This part keeps evaporated metal off the inside of a vacuum chamber's door, and comes off for blasting. One per machine, 30 a year.

Measure from the window's centre, on the door's inner face.
- Four studs, 8 mm high with M4 threads, stand 140 mm to each side, 115 mm above and 185 mm below.
- The window is 94 mm clear and must stay fully visible. A guard glass 110 mm square hangs before it on the chamber side, in three small 304 stainless clips that this part carries.
- The door closes on an opening 346 mm wide that reaches 231 mm up and down. The opening's frame is 15 mm thick.
- The hinge axis is 206 mm to the left and 27 mm toward the chamber.
- Wafers turn within 10 mm of the door's face from 159 mm above the centre upward.

Expect 1 × 10⁻⁶ mbar and hot metal vapour. Zinc and paint are ruled out.

A flat sheet on the four studs does the job: 0.8 mm 304 stainless, laser-cut, 326 × 370 mm with 5 mm corners. Being the same steel as the clips, it takes them by spot welding.

The width comes from the door's swing. The left edge passes the opening's frame on a radius of √(43² + 18²) = 47 mm about the hinge, while the frame's corner lies at √(33² + 27²) = 43 mm. That leaves 4 mm.

The sheet reaches 150 mm above the window's centre, 9 mm short of the turning wafers. Higher up, its screw heads would stand 11 mm off the door, where only 10 mm is free. At the bottom it ends 11 mm above the opening's edge.

The window hole is 100 mm: 3 mm wider all round than the clear view, and 5 mm smaller on each side than the guard glass, which therefore covers it. Four 4.5 mm holes fit the studs' M4 screws.

The model, in build123d:

```python
"""Door liner.

The origin is the sheet's middle, 35 below the window's centre, on the face that lies on the studs, 8 off the door.
y is up and z points into the chamber.
"""

import math
from build123d import *

CLEAR = {3: 3.4, 4: 4.5, 5: 5.5, 6: 6.6, 8: 9, 10: 11}
CH_H = 462
WINDOW_D = 94
LINER_T = 0.8
LINER_Z = 196
DOOR_LINER = (326, 370)
LINER_PITCH = (280, 300)
LINER_R = 5
ADD, CUT = Mode.ADD, Mode.SUBTRACT


def corners(w, h, x=0, y=0):
    return [(x + i * w / 2, y + j * h / 2) for i, j in ((-1, -1), (1, -1), (1, 1), (-1, 1))]


def rounded(w, h, r, x=0, y=0):
    return [(*p, r) for p in corners(w, h, x, y)]


def pegs(d, points, a, b, plane=Plane.XY, mode=ADD):
    """Cylinders at points of the plane, from a to b along its normal."""
    with Locations(*[plane.location * Pos(u, v, (a + b) / 2) for u, v in points]):
        Cylinder(d / 2, abs(b - a), mode=mode)


def holes(d, points, a, b, plane=Plane.XY):
    pegs(d, points, a, b, plane, CUT)


def bent_line(points, radii, closed=False):
    """Straights through the points, each corner rounded to its radius."""
    points, knots = [Vector(*p) for p in points], []
    for k, (p, r) in enumerate(zip(points, radii)):
        if not r:
            knots.append((p, None, p))
            continue
        back, on = (points[k - 1] - p).normalized(), (points[(k + 1) % len(points)] - p).normalized()
        half = math.radians(back.get_angle(on)) / 2
        knots.append((p + back * (r / math.tan(half)), p + (back + on).normalized() * (r / math.sin(half) - r), p + on * (r / math.tan(half))))
    with BuildLine() as line:
        for k, (first, middle, last) in enumerate(knots):
            if middle is not None:
                ThreePointArc(first, middle, last)
            following = knots[(k + 1) % len(knots)][0]
            if (closed or k + 1 < len(knots)) and (following - last).length > 1e-6:
                Line(last, following)
    return line.wire()


def outline(points):
    """A face from corners (u, v) or (u, v, radius)."""
    return Face(bent_line([p[:2] for p in points], [p[2] if len(p) > 2 else 0 for p in points], closed=True))


def prism(points, a, b, plane=Plane.XY, mode=ADD):
    extrude(plane.offset(a) * outline(points), b - a, dir=plane.z_dir, mode=mode)


with BuildPart() as p:
    prism(rounded(*DOOR_LINER, LINER_R), 0, LINER_T)
    holes(CLEAR[4], corners(*LINER_PITCH), 0, LINER_T)
    holes(WINDOW_D + 6, [(0, CH_H / 2 - LINER_Z)], 0, LINER_T)

result = p.part
```
